- Drives a gripper's wedge by air, both ways, over 35 mm.
- Datum: cylinder axis, on the housing's boss, where the piston rests with the jaws open.
- Bore: oval, 150 x 120 mm, corners R54; its floor is 11 below the boss face. Boss: 116 x 52 mm, R14.
- Rod: 29.93 mm, rising 2 above the datum, with an M12 thread in its end.
- Cover, after the 35 mm stroke: a ring hangs to 4.5 above the piston's resting face. Inside it is an oval of 136 x 106 mm, R47, with its ceiling at 11.
- To carry: X-ring of 3.53 mm cord, guide tape 4 x 1.55, an O-ring 18 x 2 for the rod's end, and two 8 x 4 magnets near the front wall.
- Pressure: up to 8 bar on either side, 12.4 kN.
- Greased bore; 300 a year.

Height is what this piston has to fight for, so it's shaped to its neighbours on both faces. Below, a dish of 118 x 54 mm, 10 deep, swallows the boss with 1 mm of play all round, and the rim stops 1 mm above the bore's floor. Above, the rim ends 1 mm under the cover's ring, and a crown set 8.5 mm in from the bore rises to 0.5 mm from the ceiling.

It is milled from 7075-T6 plate and hard anodised. Rim, both grooves and the rod's seat are cut in one holding, so the seal runs true to the rod.

The rim has 0.35 mm of play a side, because the tape should touch the bore and the metal shouldn't. The X-ring's groove leaves 3.1 mm to the bore, a squeeze of 12%.

The rod enters a 2 mm deep pilot, and a countersunk M12 clamps 8.5 mm of metal onto its end. Both magnet pockets open toward the jaws, 50 mm in front of the axis.

The part in CadQuery (millimetres):

```python
"""Piston. The origin is on the rim's face toward the jaws, 10 mm below the datum when the jaws are open.

Heights (_Z) count from the housing's jaw face toward the cover, with the jaws closed.
"""

import cadquery as cq

CLEARANCE = {3: 3.4, 4: 4.5, 5: 5.5, 8: 9, 12: 13, 16: 17}
SINK = 0.1  # countersunk heads lie this far below the face
LEAD_IN = 0.5
ROD_D = 30
ROD_END_Z = 104
BORE_L = 150
BORE_W = 120
BORE_R = 54
BOSS_L, BOSS_W, BOSS_R, BOSS_PLAY = 116, 52, 14, 1  # carries the rod's bush, and nests in the piston
PISTON_Z, PISTON_RIM, PISTON_PLAY = 92, 13.5, 0.35
DISH_Z = 102
CROWN_Z = 112.5
CROWN_INSET = 8.5
PISTON_SEAL_Z = 101.5
PISTON_GLAND = 3.1
PISTON_GROOVE_W = 4.1
BAND_Z = 96
BAND_GLAND = 1.6
BAND_GROOVE_W = 4.2
PISTON_GROOVES = [(BAND_Z, BAND_GLAND, BAND_GROOVE_W), (PISTON_SEAL_Z, PISTON_GLAND, PISTON_GROOVE_W)]
END_GROOVE_D = 20
END_GROOVE_W = 2.7
END_GROOVE_DEPTH = 1.5
MAGNET_H = 4
MAGNET_X = 5.5
MAGNET_Y = -50
MAGNET_POCKET_D = 8.1


def sunk_d(d):
    """Mouth of the countersink for an ISO 10642 head."""
    return 2.24 * d + 2 * SINK


def oval(grow=0):
    """Length, width and radius of the cylinder's oval, grown all round."""
    return BORE_L + 2 * grow, BORE_W + 2 * grow, BORE_R + grow


def rounded_block(length, width, radius, height, z=0):
    """A block with rounded corners, standing at height z."""
    return cq.Workplane(origin=(0, 0, z)).rect(length, width).extrude(height).edges("|Z").fillet(radius)


piston = rounded_block(*oval(-PISTON_PLAY), PISTON_RIM).faces("|Z").edges().chamfer(LEAD_IN)

for z, gland, width in PISTON_GROOVES:
    low = z - PISTON_Z - width / 2
    groove = rounded_block(*oval(1), width, low).cut(rounded_block(*oval(-gland), width, low))
    piston = piston.cut(groove)

piston = piston.union(rounded_block(*oval(-CROWN_INSET), CROWN_Z - PISTON_Z))

# Pocket for the boss
piston = (
    piston.cut(
        rounded_block(BOSS_L + 2 * BOSS_PLAY, BOSS_W + 2 * BOSS_PLAY, BOSS_R + BOSS_PLAY, DISH_Z - PISTON_Z)
    )
    .edges(
        cq.selectors.BoxSelector(
            (-BOSS_L / 2 - 2 * BOSS_PLAY, -BOSS_W / 2 - 2 * BOSS_PLAY, -0.01),
            (BOSS_L / 2 + 2 * BOSS_PLAY, BOSS_W / 2 + 2 * BOSS_PLAY, 0.01),
        )
    )
    .chamfer(LEAD_IN)
)

# Seat for the rod's end, with its seal groove
piston = (
    piston.cut(cq.Workplane(origin=(0, 0, DISH_Z - PISTON_Z)).circle(ROD_D / 2).extrude(ROD_END_Z - DISH_Z))
    .edges(cq.selectors.NearestToPointSelector((0, 0, DISH_Z - PISTON_Z)))
    .chamfer(LEAD_IN)
)
piston = piston.cut(
    cq.Workplane(origin=(0, 0, ROD_END_Z - PISTON_Z))
    .circle((END_GROOVE_D + END_GROOVE_W) / 2)
    .circle((END_GROOVE_D - END_GROOVE_W) / 2)
    .extrude(END_GROOVE_DEPTH)
)

# Screw into the rod
piston = piston.faces(">Z").workplane(origin=(0, 0, 0)).cskHole(CLEARANCE[12], sunk_d(12), 90)

# Magnet pockets
piston = piston.cut(
    cq.Workplane()
    .pushPoints([(-MAGNET_X, MAGNET_Y), (MAGNET_X, MAGNET_Y)])
    .circle(MAGNET_POCKET_D / 2)
    .extrude(MAGNET_H)
)

result = piston
```
